- Encloses the live parts of a 250 V pressure switch; people can touch it.
- Datum: its foot, on the flat top of a metal body.
- Foot: screws on an M20 x 1 male thread that ends at 7.1. An O-ring, 20 x 1, lies on the body round this thread.
- Inside: a microswitch whose corners reach 11.3 from the axis, between heights 12.2 and 17.9, and a ring 22.2 across from 11 up.
- Top: a plug's flange, 25.6 across, rests at 24.2. Below it an O-ring, 21 x 1.2, on a 21.7 spigot, enters between 21.5 and 23.1.
- A ring nut, M27 x 1, reaches down to 16.5, its thread to 18, and pulls with about 370 N.
- Fluid leaking in must escape before pressure builds up; a label 15.3 high can cover the outside.
- IP65, -10 to 75 °C, oil splashes. 20,000 a year.

It must insulate, resist flame and carry two threads, so I mould it in PA6-GF30 V0.

The switch's corners set the bore. With 1 degree of draft it runs from 22.7 mm near the foot to 23.2 mm, and at the corners' lowest point it clears them by 0.15 mm. The outside is 27 mm, the size of the nut's thread, which leaves walls of about 2 mm. They thin to 1.2 mm at the thread's relief and 0.7 mm at the very rim.

A recess 0.8 mm high squeezes the foot's O-ring by 20%. At the top a 23.6 mm mouth squeezes the other by 22%, and a 20 degree lead-in, 1 mm deep, lets it enter without being cut.

The vent is a 4 mm hole 9 mm up, under the label, which lifts when pressure comes.

Two slides form the outside, with its thread and the vent. The inner thread at the foot needs a core that unscrews.

The model, in FreeCAD:

```python
"""Housing."""

import FreeCAD as App
import Part
from FreeCAD import Vector
from math import radians, tan

DRAFT = 0.5
DEEP_DRAFT = 1
BREAK = 0.3  # broken edges
LEAD = 0.6  # chamfer at the start of a 1 mm thread
RELIEF_W = 2  # run-out of a 1 mm thread
STUD_L = 12
HEX_H = 14.5
HEX_TOP = STUD_L + HEX_H
CAGE_THREAD = 20
HOUSING_D, HOUSING_SHOWN = 27, 16.5
HOUSING_THREAD_L = 5.2
HOUSING_RELIEF_D = 25.6
HOUSING_BORE, HOUSING_FLOOR, HOUSING_THREAD_TOP = 23.2, 6.5, 6
FOOT_RECESS_D = 22.6
FOOT_RECESS_H = 0.8
MOUTH_D = 23.6
MOUTH_H = 2.7
MOUTH_LEAD, MOUTH_ANGLE = 1, 20  # leads the O-ring in
VENT_D, VENT_Z = 4, 9  # sealed by the label, which lifts if a torn diaphragm lets pressure in
NUT_H = 10.5
LIP_T = 1.5
FLANGE_T = 1.3
NUT_Z = HEX_TOP + HOUSING_SHOWN
BASE_Z = NUT_Z + NUT_H
BASE_T = LIP_T + FLANGE_T
HOUSING_H = BASE_Z - BASE_T - HEX_TOP


def section(*points):
    """Half section of a round piece, from (diameter, height) points."""
    corners = [Vector(d / 2, 0, z) for d, z in points]
    return Part.Face(Part.makePolygon(corners + corners[:1]))


def lean(height, draft=DRAFT):
    """What the draft takes off a diameter over this height."""
    return 2 * height * tan(radians(draft))


HOUSING_INSIDE = [
    (MOUTH_D + 2 * MOUTH_LEAD * tan(radians(MOUTH_ANGLE)), HOUSING_H), (MOUTH_D, HOUSING_H - MOUTH_LEAD),
    (MOUTH_D - lean(MOUTH_H - MOUTH_LEAD, DEEP_DRAFT), HOUSING_H - MOUTH_H), (HOUSING_BORE, HOUSING_H - MOUTH_H),
    (HOUSING_BORE - lean(HOUSING_H - MOUTH_H - HOUSING_FLOOR, DEEP_DRAFT), HOUSING_FLOOR), (CAGE_THREAD, HOUSING_THREAD_TOP),
    (CAGE_THREAD, FOOT_RECESS_H), (FOOT_RECESS_D, FOOT_RECESS_H), (FOOT_RECESS_D, 0)]

thread_z = HOUSING_H - HOUSING_THREAD_L
housing = section(
    (HOUSING_D - 2 * BREAK, 0), (HOUSING_D, BREAK), (HOUSING_D, thread_z - RELIEF_W), (HOUSING_RELIEF_D, thread_z - RELIEF_W),
    (HOUSING_RELIEF_D, thread_z), (HOUSING_D, thread_z), (HOUSING_D, HOUSING_H - LEAD), (HOUSING_D - 2 * LEAD, HOUSING_H),
    *HOUSING_INSIDE).revolve(Vector(0, 0, 0), Vector(0, 0, 1), 360)
vent = Part.makeCylinder(VENT_D / 2, HOUSING_D, Vector(0, 0, VENT_Z), Vector(0, -1, 0))
housing = housing.cut(vent)

result = housing
Part.show(result)
```
